The key pocket of a hanging lockbox opens at its left edge; this part closes it and swings out at least 100°. Datum is the pivot, a 6 mm journal, with x toward the pocket and y up, arm shut.

The ear's slot is 4.4 mm wide, between bosses of 4 mm radius, and a fence leaves 8.5 mm of radius round the pivot. The mouth runs from y 20.5 to 68.5. The box's side there is an arc of radius 147, furthest out at x −11, y 38.5, and the shells' rim lies 8.5 mm inside it. Under the arm the rim turns out into a shoulder, which falls outward at 32° from x −0.7, y 16.7, with a 6 mm round in the corner. The box is 21 mm thick. At the top a window, y 74 to 79.7 and 11.8 mm wide, ends at x 5.7. Behind it a latch claw, 5 mm wide, drops to y 75.7 between x 6.6 and 9.6.

A radial stop face waits at 120° from x, beside the ear's slot. Someone may pull the shut arm with 300 N. Outdoor use; 100,000 a year.

I make cover, hinge, bolt and stop as one zinc die casting, painted silver. The cover follows the 147 mm arc and is cored from the pocket side into a channel with 2 mm walls, which saves mass and gives the keys more room. One slide forms the channel and another the catch.

The ear is 4 mm thick, with a hub of 4.8 mm radius on a 6.3 mm hole. A heel beside it, 4.6 to 7.4 mm from the pivot, stays within the fence and meets the stop face at 105°.

The bolt is 11 mm wide and about 4 mm high. Its catch pocket is 3.1 mm deep, with 2.7 mm cheeks, a floor of about 1 mm and, at its foot, 2.5 mm of metal toward the tip. The wall toward the tip takes the 300 N pull, and is to be tested. The tip's top corner is bevelled 1.9 mm to lift the claw on closing. Grooves near the top give the fingers a grip.

The model, in FreeCAD:

```python
"""Arm. The strip of the box's outer form that lies outside the mouth, with its ear, grips and bolt.

The origin is the middle of the box's bottom edge, halfway through its thickness, where the shells part.
The pivot, the brief's datum, lies at x -23.5, y 7.
"""

import FreeCAD as App
import Part
from FreeCAD import Vector
from math import asin, cos, degrees, radians, sin, tan

HEIGHT, WIDTH, HALF = 91, 69, 10.5
SIDE_R, RIM_R = 147, 1
SIDE_CENTRE = (SIDE_R - WIDTH / 2, HEIGHT / 2)  # of the left side's arc
SHOULDER, SHOULDER_SLOPE, SHOULDER_R = (-24.2, 23.7), 32, 6
WALL = 1.8
DRAFT = 2
PLAY = 0.3
LEAN = tan(radians(DRAFT))
ARM_W = 8.5
ARM_HALF = 9.5
ARM_TOP = 88
ARM_EDGE_R = 6
PIVOT, HUB_R, ARM_GAP, CHANNEL_Y = (-23.5, 7), 4.8, 0.1, 29.8
JOURNAL_D = 6
HEEL_X = (4.6, 7.4)
HEEL_W = 3.3
HEEL_Z = 5.5
ROOT_GAP, ROOT_SLOPE = 1.8, 17
EAR_T, EAR_LEAN, EAR_MARK_Y, EAR_MARK_D, EAR_MARK_DEPTH = 4, 15, 9.6, 7.4, 0.3
EAR = [(-HUB_R, 0), (0, -HEEL_W), (HEEL_X[1], -HEEL_W), (HEEL_X[1], 0), (6.5, 5.5), (4.8, 14), (7, 18), (4.5, 21), (-1, 22),
       (-HUB_R, 15)]  # from the pivot
BOLT_HALF, BOLT_TIP, BOLT_LEAD, BOLT_CORNER = 5.5, -11.2, 1.9, 0.8
BOLT_Y = (81.4, 85.7)
CATCH_X, CATCH_DEPTH = (-17.2, -13.7), 3.1
GRIP_AT, GRIP_L, GRIP_W, GRIP_LEAN, GRIP_RIBS = (-32.2, 79.3), 16, 13.5, -12, 13
LATCH_T = 5
POST_PLAY = 0.15


def frame(at, lean):
    """A placement on the parting, turned by the lean."""
    return App.Placement(Vector(*at, 0), App.Rotation(Vector(0, 0, 1), lean))


def polar(centre, radius, angle):
    """The point at a radius and an angle from the centre."""
    return (centre[0] + radius * cos(radians(angle)), centre[1] + radius * sin(radians(angle)))


def outline(points, height, inset, radius, rounded):
    """A counter-clockwise outline at a height, moved inward, with the rounded points' corners rounded."""
    corners = [Vector(*point, height) for point in points]
    up = Vector(0, 0, 1)
    stops = []
    for k, corner in enumerate(corners):
        before = (corner - corners[k - 1]).normalize()
        after = (corners[(k + 1) % len(corners)] - corner).normalize()
        miter = up.cross(before + after) * (1 / (1 + before.dot(after)))
        tip = corner + miter * inset
        if points[k] in rounded:
            side = 1 if before.cross(after).z > 0 else -1  # -1 in a hollow corner
            r = radius - side * inset
            centre = tip + miter * (side * r)
            stops.append((
                centre - up.cross(before) * (side * r),
                centre + (tip - centre).normalize() * r,
                centre - up.cross(after) * (side * r),
            ))
        else:
            stops.append((tip,))
    edges = []
    for k, stop in enumerate(stops):
        if len(stop) == 3:
            edges.append(Part.Arc(*stop).toShape())
        edges.append(Part.LineSegment(stop[-1], stops[(k + 1) % len(stops)][0]).toShape())
    return Part.Wire(edges)


def drafted(points, height, draft=DRAFT, radius=0, rounded=()):
    """A drafted solid that stands on its counter-clockwise outline."""
    inset = height * tan(radians(draft))
    return Part.makeLoft(
        [outline(points, 0, 0, radius, rounded), outline(points, height, inset, radius, rounded)], True, True
    )


def block(x0, x1, y0, y1, height=HALF):
    """A drafted block that stands on the parting."""
    return drafted([(x0, y0), (x1, y0), (x1, y1), (x0, y1)], height)


def ring(profile):
    """A profile of distances and heights, turned about the centre of the side's arc."""
    centre = Vector(*SIDE_CENTRE, 0)
    corners = [centre + Vector(x, 0, z) for x, z in profile]
    return Part.Face(Part.makePolygon(corners + corners[:1])).revolve(centre, Vector(0, 0, 1), 360)


def outside_mouth(height):
    """The outline, at a height, of the space that the shells leave to the arm above the shoulder.

    It is drawn in the shoulder's frame.
    """
    gap = ARM_GAP + height * tan(radians(1))
    side = frame(SHOULDER, SHOULDER_SLOPE).inverse().multVec(Vector(*SIDE_CENTRE, 0))
    reach = SIDE_R - ARM_W + SHOULDER_R
    turn = degrees(asin((SHOULDER_R - side.y) / reach))
    centre = polar(side, reach, 180 - turn)  # of the shoulder's round
    mouth_r, round_r = SIDE_R - ARM_W + gap, SHOULDER_R - gap
    points = [
        Vector(x, y, height)
        for x, y in [
            (-40, 30),
            (-40, gap),
            (centre[0], gap),
            polar(centre, round_r, -45 - turn / 2),
            polar(centre, round_r, -turn),
            polar(side, mouth_r, 140),
            polar(side, mouth_r, 120),
            polar(side, SIDE_R + 20, 120),
        ]
    ]
    return Part.Wire([
        Part.LineSegment(points[0], points[1]).toShape(),
        Part.LineSegment(points[1], points[2]).toShape(),
        Part.Arc(*points[2:5]).toShape(),
        Part.Arc(*points[4:7]).toShape(),
        Part.LineSegment(points[6], points[7]).toShape(),
        Part.LineSegment(points[7], points[0]).toShape(),
    ])


def grip_grooves():
    """Grooves along the arm's rounded edge, inside a thumb-shaped patch. No flank overhangs the die's pull."""
    step = 82 / GRIP_RIBS
    centre = (ARM_EDGE_R - SIDE_R + (ARM_HALF - ARM_EDGE_R) * LEAN, ARM_HALF - ARM_EDGE_R)
    points = []
    for k in range(GRIP_RIBS):
        crest = polar(centre, ARM_EDGE_R - 0.1, 90 + k * step)
        points += [crest, polar(crest, 0.52, 180 + min(k * step + 50, 87))]
    points += [(points[-1][0] - 2, points[-1][1] - 0.3), (-SIDE_R - 2, HALF + 1), (centre[0] + 0.5, HALF + 1)]
    # the patch's inner round end; the rest of the patch lies off the arm, and so does the cone's seam
    patch = Part.makeCone(GRIP_W / 2, GRIP_W / 2 + (HALF + 1) * LEAN, HALF + 1)
    patch.Placement = frame(polar(GRIP_AT, (GRIP_L - GRIP_W) / 2, GRIP_LEAN), 180)
    return ring(points[::-1]).common(patch)


def arm_channel(depth=45):
    """The arm's hollow, open toward the pocket; its upper end wall runs on as the bolt's underside."""
    wall = WALL + 0.2
    floor, half, corner = SIDE_R - wall, ARM_HALF - wall, ARM_EDGE_R / 2
    upper = [
        (floor, half - corner),
        (floor - corner * cos(radians(DRAFT)), half + corner * sin(radians(DRAFT))),
        (floor - depth, half + depth * LEAN),
    ]
    ends = Part.Face(Part.makePolygon([
        Vector(-50, CHANNEL_Y + 30 * LEAN, -HALF),
        Vector(10, CHANNEL_Y - 30 * LEAN, -HALF),
        Vector(10, BOLT_Y[0] + 30 * LEAN, -HALF),
        Vector(-50, BOLT_Y[0] - 30 * LEAN, -HALF),
        Vector(-50, CHANNEL_Y + 30 * LEAN, -HALF),
    ])).extrude(Vector(0, 0, 2 * HALF))
    return ring(upper + [(x, -y) for x, y in reversed(upper)]).common(ends)


def catch_pocket():
    """The pocket in the bolt's top that the claw drops into, between two cheeks."""
    x, y = (CATCH_X[1] - CATCH_X[0]) / 2, LATCH_T / 2 + PLAY
    plan = [(-x, -y), (x, -y), (x, y), (-x, y)]
    # only the corners above the parting are rounded, as the pocket is cut before the arm is mirrored
    pocket = drafted(plan, 25, -DRAFT, 0.4, plan[:2])
    pocket.Placement = App.Placement(
        Vector(sum(CATCH_X) / 2, BOLT_Y[1] - CATCH_DEPTH, 0), App.Rotation(Vector(1, 0, 0), -90)
    )
    return pocket


def hub_outline(height):
    """The hub's outline at a height: round below the pivot, square above it."""
    r = HUB_R - height * LEAN
    sides = Part.makePolygon([Vector(r, 0, height), Vector(r, r, height), Vector(-r, r, height), Vector(-r, 0, height)])
    arc = Part.Arc(Vector(-r, 0, height), Vector(0, -r, height), Vector(r, 0, height)).toShape()
    return Part.Wire([arc, *sides.Edges])


# the strip between the barrel's side and the mouth
barrel = Part.makeCone(SIDE_R, SIDE_R - ARM_HALF * LEAN, ARM_HALF, Vector(*SIDE_CENTRE, 0))
barrel = barrel.makeFillet(ARM_EDGE_R - 0.2, [e for e in barrel.Edges if e.BoundBox.ZMin > 1])
space = Part.makeLoft([outside_mouth(0), outside_mouth(HALF)], True, True)
space.Placement = frame(SHOULDER, SHOULDER_SLOPE)
arm = barrel.common(space).common(block(-WIDTH, 0, -5, ARM_TOP))
rim = [e for e in arm.Edges if e.CenterOfMass.y > ARM_TOP - 1 and e.CenterOfMass.z > 1]
rim.sort(key=lambda e: e.CenterOfMass.x)
arm = arm.makeFillet(RIM_R, rim[:-1])
root = Part.makeBox(60, 60, 20, Vector(-30, -30, -20))
root.Placement = frame(SHOULDER, SHOULDER_SLOPE) * App.Placement(
    Vector(0, ROOT_GAP, 0), App.Rotation(Vector(1, 0, 0), -90 - ROOT_SLOPE)
)
arm = arm.cut(root).cut(grip_grooves())

hub = Part.makeLoft([hub_outline(0), hub_outline(EAR_T / 2)], True, True)
ear_start = (-HUB_R, HUB_R / 2)  # inside the hub's straight flank
ear = drafted([ear_start, *EAR[1:]], EAR_T / 2, radius=2, rounded=EAR[4:]).fuse(hub)

# the round on the ear, where the die's ejector bears
mark = Part.makeCylinder(EAR_MARK_D / 2, EAR_MARK_DEPTH, Vector(0, EAR_MARK_Y, EAR_T / 2 - EAR_MARK_DEPTH))
# the heel that stops the open arm
heel = block(HEEL_X[0], HEEL_X[1], -HEEL_W, 0, HEEL_Z)
journal = Part.makeCylinder(JOURNAL_D / 2 + POST_PLAY, EAR_T)
ear = ear.cut(mark).fuse(heel).cut(journal).removeSplitter()
ear.Placement = frame(PIVOT, EAR_LEAN)

bolt = drafted(
    [
        (-24, BOLT_Y[0] - 0.5),
        (BOLT_TIP, BOLT_Y[0] - 0.5),
        (BOLT_TIP, BOLT_Y[1] - BOLT_LEAD),
        (BOLT_TIP - BOLT_LEAD, BOLT_Y[1]),
        (-24, BOLT_Y[1]),
    ],
    BOLT_HALF,
    draft=1,
)
bolt = bolt.makeChamfer(
    BOLT_CORNER,
    [e for e in bolt.Edges if e.BoundBox.ZMin > BOLT_HALF - 0.1 and e.CenterOfMass.x > BOLT_TIP - BOLT_LEAD],
)

arm = arm.fuse(ear).fuse(bolt).cut(catch_pocket())
arm = arm.fuse(arm.mirror(Vector(0, 0, 0), Vector(0, 0, 1)))
result = arm.cut(arm_channel()).removeSplitter()
Part.show(result)
```
